By this handle a person switches off an inverter's solar strings under load. It turns 90° on a bought switch in a pocket in the unit's left side, and must take 2 N m.

Millimetres from the switch's axis on the pocket's floor, h outward:

- Shaft: 8 in diameter, with two flats 4.5 apart from h=5.5 to its end at h=14, where it has an M2.5 thread. With the switch on, the flats stand upright and face front and back.
- Bush: M16, up to h=5. Its nut, 20 across flats, ends at h=4.5.
- Marking plate: top at h=1. Its marks start 18 from the axis, straight up for on and a quarter turn toward the wall for off. They must stay in view.
- Pocket: walls 43 above and below the axis and 32 toward the front. The unit's widest edge lies at h=17.3.

It works outdoors for 15 years, at -25 to 60 °C, in sun and rain. We need 60,000 a year.

Turning 2 N m by hand asks for a bar to grip, and the marks ask for a small hub. The hub is 35 across, so its edge stays 0.5 mm inside the marks. On it stands a grip 9 thick, whose short end points at them. Its long end reaches 27 from the axis, inside the pocket's 32, and rises to h=23.2. That is about 6 mm proud of the unit's side, where fingers get hold of it.

It is moulded in glass-filled PA6 of flame class V0. Cores from below leave the grip about 2 mm at its sides and ends and 1.4 to 2 mm at its top. So it cools fairly evenly, but nearly 4 mm of plastic stays beside the screw's head and may sink a little. A hollow in the hub clears bush and nut.

The flats drive it over 8.5 mm of length. They are 6.6 wide, so they bear with 6 × 2,000 / (8.5 × 6.6²) = 32 MPa.

An M2.5 screw in the shaft's end holds it on. The screw clamps 2 mm of plastic, and its head lies sunk in the grip.

The part in FreeCAD (millimetres):

```python
"""Switch handle. At 2 N m the shaft's flats bear on it with 32 MPa."""

import math

import FreeCAD as App
import Part
from FreeCAD import Vector

DRAFT = 1
BOSS_DRAFT = 2
SMALL_BLEND = 0.6
HUB, HUB_FOOT, HUB_TOP, GRIP_THICK, HANDLE_WALL = 35, 1.5, 7.5, 9, 2
GRIP = [(15.4, HUB_FOOT), (15.2, 7), (12, 18.5), (5, 18.5), (-8, 19.5), (-22, 23.5), (-24, 21.5), (-27, HUB_FOOT)]
GRIP_CORES = [[(6.1, HUB_FOOT), (13.4, HUB_FOOT), (13.2, 7), (10.4, 17), (6.3, 17)],
              [(-24.8, HUB_FOOT), (-6.1, HUB_FOOT), (-6.3, 17.5), (-21.8, 21.2)]]
HANDLE_PLAY = 0.15
SHAFT = 8
SHAFT_FLATS = 4.5
SHAFT_END = 14
HANDLE_SEAT = 16
HANDLE_HOLE = 2.9
HANDLE_BORE = 4.8


def edges_at(body, z):
    """The edges that lie in a level."""
    return [e for e in body.Edges if all(abs(p.z - z) < 0.01 for p in e.discretize(3))]


def boss(root, tip, across, draft, blend=0):
    """A drafted round boss or core pin, with its diameter and its blend at the tip."""
    height = abs(root - tip)
    root_radius = across / 2 + height * math.tan(math.radians(draft))
    pin = Part.makeCone(across / 2, root_radius, height, Vector(0, 0, tip), Vector(0, 0, root - tip))
    if blend:
        pin = pin.makeFillet(blend, edges_at(pin, tip))
    return pin


def side_points(points):
    """Points of a side view, on the near side of the grip."""
    return [Vector(x, -GRIP_THICK, z) for x, z in points]


def drafted_bar(width):
    """A long bar along x, with drafted flanks and its full width at the foot."""
    height = 30
    foot = width / 2
    top = foot - height * math.tan(math.radians(BOSS_DRAFT))
    section = Part.makePolygon([
        Vector(-HUB, -foot, HUB_FOOT),
        Vector(-HUB, foot, HUB_FOOT),
        Vector(-HUB, top, HUB_FOOT + height),
        Vector(-HUB, -top, HUB_FOOT + height),
        Vector(-HUB, -foot, HUB_FOOT),
    ])
    return Part.Face(section).extrude(Vector(2 * HUB, 0, 0))


def handle_outside():
    points = side_points(GRIP)
    lines = Part.makePolygon(points[5:] + points[:4])
    arc = Part.Arc(*points[3:6]).toShape()
    grip = Part.Face(Part.Wire(lines.Edges + [arc])).extrude(Vector(0, 2 * GRIP_THICK, 0))
    corners = [e for e in grip.Edges
               if abs(e.CenterOfMass.y) < 0.01 and e.CenterOfMass.z > HUB_TOP + 1 and abs(e.CenterOfMass.x) > 10]
    grip = grip.makeFillet(1.5, corners)
    grip = grip.common(drafted_bar(GRIP_THICK))
    grip = grip.makeFillet(0.8, [e for e in grip.Edges
                                 if abs(e.CenterOfMass.y) > 1 and e.CenterOfMass.z > HUB_FOOT + 0.1])

    height = HUB_TOP - HUB_FOOT
    top_radius = HUB / 2 - height * math.tan(math.radians(3))
    hub = Part.makeCone(HUB / 2, top_radius, height, Vector(0, 0, HUB_FOOT))
    hub = hub.makeFillet(1, edges_at(hub, HUB_TOP))

    handle = hub.fuse(grip).removeSplitter()
    # The inside edges where the grip meets the hub's top and side
    inside = []
    for edge in handle.Edges:
        if edge.Degenerated:
            continue
        places = edge.discretize(3)
        if (all(p.x < 16 and abs(p.y) < GRIP_THICK / 2 + 0.1 and p.z < HUB_TOP + 0.01 for p in places)
                and any(p.z > HUB_FOOT + 0.01 for p in places)):
            inside.append(edge)
    return handle.makeFillet(SMALL_BLEND, inside)


def handle_room():
    """Room for the panel nut, the seat on the shaft's flats, and cores that keep the grip's wall even"""
    room = boss(HUB_FOOT, HUB_TOP - HANDLE_WALL, HUB - 2 * HANDLE_WALL - 0.4, 3, SMALL_BLEND)
    bar = drafted_bar(GRIP_THICK - 2 * HANDLE_WALL)
    for points in GRIP_CORES:
        profile = Part.makePolygon(side_points(points + points[:1]))
        core = Part.Face(profile).extrude(Vector(0, 2 * GRIP_THICK, 0)).common(bar)
        upper = [e for e in core.Edges if any(p.z > HUB_FOOT + 0.01 for p in e.discretize(3))]
        room = room.fuse(core.makeFillet(SMALL_BLEND, upper))

    height = SHAFT_END - HUB_FOOT
    flats = SHAFT_FLATS + HANDLE_PLAY
    seat = Part.makeCylinder((SHAFT + HANDLE_PLAY) / 2, height, Vector(0, 0, HUB_FOOT))
    seat = seat.common(Part.makeBox(2 * SHAFT, flats, height, Vector(-SHAFT, -flats / 2, HUB_FOOT)))
    return room.fuse(seat).removeSplitter()


def handle_bore():
    """The way down the grip for the screw in the shaft's end."""
    bore = boss(HUB, HANDLE_SEAT, HANDLE_BORE, DRAFT)
    return bore.fuse(boss(HANDLE_SEAT, SHAFT_END, HANDLE_HOLE, DRAFT))


result = handle_outside().cut(handle_room()).cut(handle_bore()).removeSplitter()
Part.show(result)
```
